In the downfeed of a grinding machine, a rotating nut runs between two thrust ball bearings in an oil-filled case. The fitter sets their preload with a spacer between the case lid and the upper bearing. Please design that spacer; we need 200 a year.

All diameters are about the nut's axis. The lid has a seat bored to 78 with a flat floor that reaches in to 50. The bearing's fixed washer is 78 outside and 52 inside, and its balls run on a 64 circle. The nut's journal, 50 in diameter, turns inside. The gap to be filled is nominally 0.5, measured at each assembly. The feed pushes with 12 kN in service and 30 kN at worst, and the spacer must not touch anything that turns.

It is a flat ring under plain pressure, so cold-rolled DC01 does. Its thickness sets the preload, and has to be right within 0.01: a ring 0.03 too thin can leave the nut loose. Common sheet strays by about that much and comes in steps of 0.1, so the rings are cut from precision-rolled shim strip, and the fitter checks them with a micrometer. Rings in steps of 0.05, alone or with a thin one of 0.06 to 0.09, make up any hundredth; all are the same cut in another strip. Laser cutting needs no tool at 200 a year. Any burr must come off, since it would add to the thickness.

The outside is 77.8, so the ring drops into the 78 seat and centres itself within 0.1. The bore is 56. That stays 2 clear of the fixed washer's own bore and 3 clear of the journal, yet reaches 4 inside the ball circle, so the load passes straight through the ring. The area is 2,290 mm², and 30 kN press it with 13 MPa, which does not mark the steel. The nominal thickness is 0.5.

The part in CadQuery (millimetres):

```python
"""Thrust shim."""

import cadquery as cq

THRUST = (50, 78, 22)  # thrust ball bearing 51210
SHIM_T = 0.5  # nominal; chosen at assembly to preload the nut's bearings
THRUST_SHIM = (56, THRUST[1] - 0.2, SHIM_T)

bore, outside, thick = THRUST_SHIM
shim = cq.Workplane("XY").circle(outside / 2).circle(bore / 2).extrude(thick)

result = shim
```
